We need 800,000 contact blades a year for a cable tap connector. Each joins two parallel cables by piercing their insulation from one side; four share the current, two in each jaw.

Datum: middle of the jaw's joint face. The cables' centre lines are 16.5 mm to each side. The blade's back bears on a plastic groove floor, 14 mm deep out to 7 mm from the middle, 11 mm deep at the cables and 7 mm deep at the groove's ends, 21.5 mm out. The groove is 2.42 mm wide at its deepest, and each side leans out by 0.5° toward the face. It must stay in the groove without fasteners.

Cores are copper or aluminium, 4.1 to 14.6 mm, under up to 2.4 mm of insulation. A rubber skin covers the points, which may stand at most 2.4 mm above the face. An identical blade faces this one, and only the cables stop the jaws; the smallest core must not be cut through.

Per blade: 75 A continuous, 2.5 kA for a second, and 2.25 to 3.75 kN on each cable.

Current and bending share one section, the bridge between the cables. In 2.5 mm strip it is 13 mm deep, or 32.5 mm², which gives 2.3 A/mm² at 75 A. Hard brass resists the bending better than soft copper, and tin suits both core metals. At 3.75 kN the brass may still take a small set at its edge, which needs a test.

Each end has four teeth at 2.5 mm pitch. They are about 3 mm high after rounding, to get through 2.4 mm of insulation. A gullet lies on the cable's centre line, so the smallest core rests on the two middle teeth. The points follow a hollow arc of 18 mm radius, which brings the outer teeth nearer a round cable. Those outer points also meet the facing blade first, while the middle ones are still 0.7 mm apart.

The back follows the groove's floor so that plastic supports it. A 0.25 mm barb at each end bites into the groove.

A flat outline in one thickness suits a progressive die, with 0.25 mm radii at the tooth roots.

The part in CadQuery (millimetres):

```python
"""Blade. The origin is the middle of the jaw's joint face; y runs across the cables and +z into the groove, so the teeth point to -z."""

from math import radians, tan
import cadquery as cq

DRAFT = 0.5
BITE = 0.25  # of each barb into the groove's end
CHANNEL_Y = 16.5
BLADE_T = 2.5
TEETH, TOOTH_PITCH, TOOTH_H = 4, 2.5, 4
TIP_Z, TIP_ARC_R = -2.3, 18  # the arc that the teeth's points lie on
TIP_R, ROOT_R = 0.15, 0.25
BLADE_Y, GROOVE_DEPTH, BARB_Z = CHANNEL_Y + TEETH * TOOTH_PITCH / 2, 14, 5.5
BLADE_BACK = [(BLADE_Y, 7), (16.5, 11), (7, GROOVE_DEPTH)]


def lean(height):
    return abs(height) * tan(radians(DRAFT))


def blade_corners():
    """The blade's outline as (y, z, radius): one group of teeth for each cable, on a common back."""
    teeth = []
    for k in range(2 * TEETH + 1):
        y = (k - TEETH) * TOOTH_PITCH / 2
        z = TIP_Z - y**2 / (2 * TIP_ARC_R)
        teeth.append((CHANNEL_Y + y, z, TIP_R) if k % 2 else (CHANNEL_Y + y, z + TOOTH_H, ROOT_R))
    barb = [(BLADE_Y, BARB_Z - 0.5, TIP_R), (BLADE_Y + BITE + lean(BARB_Z), BARB_Z, TIP_R)]
    half = teeth + barb + [(y, z, 1) for y, z in BLADE_BACK]
    return half + [(-y, z, r) for y, z, r in reversed(half)]


corners = blade_corners()
outline = cq.Sketch().polygon([corner[:2] for corner in corners + corners[:1]])
for y, z, radius in corners:
    outline = outline.vertices(cq.selectors.NearestToPointSelector((y, z, 0))).fillet(radius).reset()

blade = cq.Workplane("YZ").workplane(offset=-BLADE_T / 2).placeSketch(outline).extrude(BLADE_T)

result = blade
```
